Horizontal arm that joins one landing leg to the plates under an aircraft. Distances are from the upright axis on which these plates turn.
- Inner end: gripped between two plates 10 mm apart, above and below, by vertical M3 bolts at 53 and 78 mm.
- Outer end: gripped between two upright leg plates 10 mm apart, by horizontal M3 bolts at 155 and 180 mm.
- A 7075 aluminium core, 7.8 mm square and 140 mm long, is bonded inside and drilled to match.
- A hard landing pushes up with 165 N at 232 mm.
- It must not bend for good, and should weigh little.
- 90 a year.

Plates 10 mm apart in both directions ask for a 10 mm square section. A stock 6061 tube with 1 mm walls has an 8 mm bore, which leaves the core 0.1 mm a side for glue. It is sawn to 144 mm and drilled in a jig.

The worst section is at the 78 mm bolt: 165 N x 154 mm = 25 N m. With its 3.2 mm hole, tube and core together have 544 mm⁴, so the tube's skin sees 25,400 x 5 / 544 = 233 MPa, under its yield of about 276. The tube alone would reach 350 MPa.

The two inner holes run vertically and the two outer ones across. The ends lie 9 and 8 mm beyond the outermost bolts, enough metal to keep a hole from tearing out.

CAD program (FreeCAD, mm):

```python
"""Leg bar, along x: x = 0 at its inner end, 44 mm from the plates' turning axis; z is up."""

import FreeCAD as App
import Part
from FreeCAD import Vector

M3_CLEAR = 3.2
BAR = 10
BAR_WALL = 1
BAR_FROM, BAR_TO, BAR_BOLTS, LEG_BOLTS = 44, 188, (53, 78), (155, 180)


def bar_holes():
    holes = []
    for r in BAR_BOLTS:
        holes.append(Part.makeCylinder(M3_CLEAR / 2, BAR, Vector(r - BAR_FROM, 0, -BAR / 2), Vector(0, 0, 1)))
    for r in LEG_BOLTS:
        holes.append(Part.makeCylinder(M3_CLEAR / 2, BAR, Vector(r - BAR_FROM, -BAR / 2, 0), Vector(0, 1, 0)))
    return holes


length = BAR_TO - BAR_FROM
inner = BAR - 2 * BAR_WALL
p = Part.makeBox(length, BAR, BAR, Vector(0, -BAR / 2, -BAR / 2))
p = p.cut(Part.makeBox(length, inner, inner, Vector(0, -inner / 2, -inner / 2)))
p = p.cut(bar_holes())

result = p
Part.show(result)
```
